The pivot of a motorised knee, which also tells a sensor the knee's angle. Positions in mm along its axis from the ropes' plane, positive toward the leg.
- Fixed fork: bushes of 10 bore, from 11.5 to 18.5 and from −16.5 to −9.5; their flanges face outward.
- Turning parts, to be clamped together: a bar from 9 to 3, bore 10; a disc from 3 to −7, bore 8, with a slot 14 by 8.54 and 1.5 deep in its back; a sleeve of 8 bore from −7 to −16.6; an end washer with an M4 screw.
- End play 0.2.
- A magnet, 6 × 2.5, must turn with the disc and face the leg.
- Load: 1,050 N at 0; a fault adds 4.7 kN at 4.7.
- It goes in from the leg's side. Sweat; five a year.

Assembly from one side gives the order of diameters: a 16 mm head, a 9.98 mm journal through bush and bar, then 7.99 mm through disc and sleeve. The journal's end carries two flats, 8.5 mm apart, which enter the disc's slot. They key the magnet to the disc, and the screw then clamps the shoulder against the slot's floor, so no play is left in the angle.

The shank ends 0.3 mm short of the sleeve, so that the washer presses on the sleeve and not on the axle. The magnet sits flush in a pocket in the head.

I turn it from 303 stainless for the sweat, and polish the journal for its bush. In a fault the weak section is the threaded 8 mm shank beside the disc: about 2.3 kN × 5.5 mm / 47 mm³ = 270 MPa, above the 190 to 240 MPa at which annealed 303 yields. The clamped sleeve shares this, but it has to be tested. So the axle must be turned from cold-drawn 303, with a proof stress of at least 400 MPa.

The part in FreeCAD (millimetres):

```python
"""Knee axle. From the underside of its head toward the outside; the sensor's magnet sits in the head."""

import FreeCAD as App
import Part
from FreeCAD import Vector

TIGHT = 0.01
PRESS = 0.02
LEAD_IN, EASE = 0.5, 0.3  # chamfers
END_PLAY = 0.2
DISH_Y = -16.5
SECTOR_IN = 3
KNEE_BUSH = (10, 12, 7)
INNER_BUSH_Y, JOURNAL_D, AXLE_D = 18.5, KNEE_BUSH[0] - PRESS, 8  # the inner flange's back; the axle in the inner bush and the bar; in the disc (the sector) and the sleeve
AXLE_FLATS, AXLE_SLOT = 8.5, (14, 1.5)  # two flats key the axle, and so the magnet, into the disc's back
AXLE_HEAD, MAGNET = (16, 1.5), (6, 2.5)  # the magnet is magnetised across
AXLE_Y = INNER_BUSH_Y + END_PLAY / 2
JOURNAL_L, AXLE_L = AXLE_Y - SECTOR_IN + AXLE_SLOT[1], AXLE_Y - DISH_Y - END_PLAY
AXLE_THREAD = (10.5, 13)
PITCH = {2: 0.4, 2.5: 0.45, 3: 0.5, 4: 0.7, 5: 0.8}


def turned(*corners):
    """Revolves an outline of (diameter, z) about the z axis."""
    points = [Vector(d / 2, 0, z) for d, z in corners]
    half = Part.Face(Part.makePolygon(points + points[:1]))
    return half.revolve(Vector(0, 0, 0), Vector(0, 0, 1), 360)


def drilled(d, depth, full=None):
    """A blind hole down from z = 0 with the drill's point; a tapped one is drawn at its thread's size to depth, and drilled on to full."""
    core = d - PITCH[d] if full else d
    return turned((0, 0), (d, 0), (d, -depth), *([(core, -depth), (core, -full)] if full else []), (0, -(full or depth) - 0.3 * core))


d, length, pocket = AXLE_D - TIGHT, AXLE_L, MAGNET[1] - AXLE_HEAD[1]
axle = turned((0, pocket), (MAGNET[0] + 0.1, pocket), (MAGNET[0] + 0.1, -AXLE_HEAD[1]), (AXLE_HEAD[0], -AXLE_HEAD[1]), (AXLE_HEAD[0], 0),
              (JOURNAL_D, 0), (JOURNAL_D, JOURNAL_L - EASE), (JOURNAL_D - 2 * EASE, JOURNAL_L), (d, JOURNAL_L), (d, length - LEAD_IN), (d - 2 * LEAD_IN, length), (0, length))
flat_h = AXLE_SLOT[1] + EASE
for x in (AXLE_FLATS / 2, -AXLE_FLATS / 2 - AXLE_D):
    axle = axle.cut(Part.makeBox(AXLE_D, JOURNAL_D, flat_h, Vector(x, -JOURNAL_D / 2, JOURNAL_L - flat_h)))
axle = axle.cut(drilled(4, *AXLE_THREAD).translated(Vector(0, 0, length)))

result = axle.removeSplitter()
Part.show(result)
```
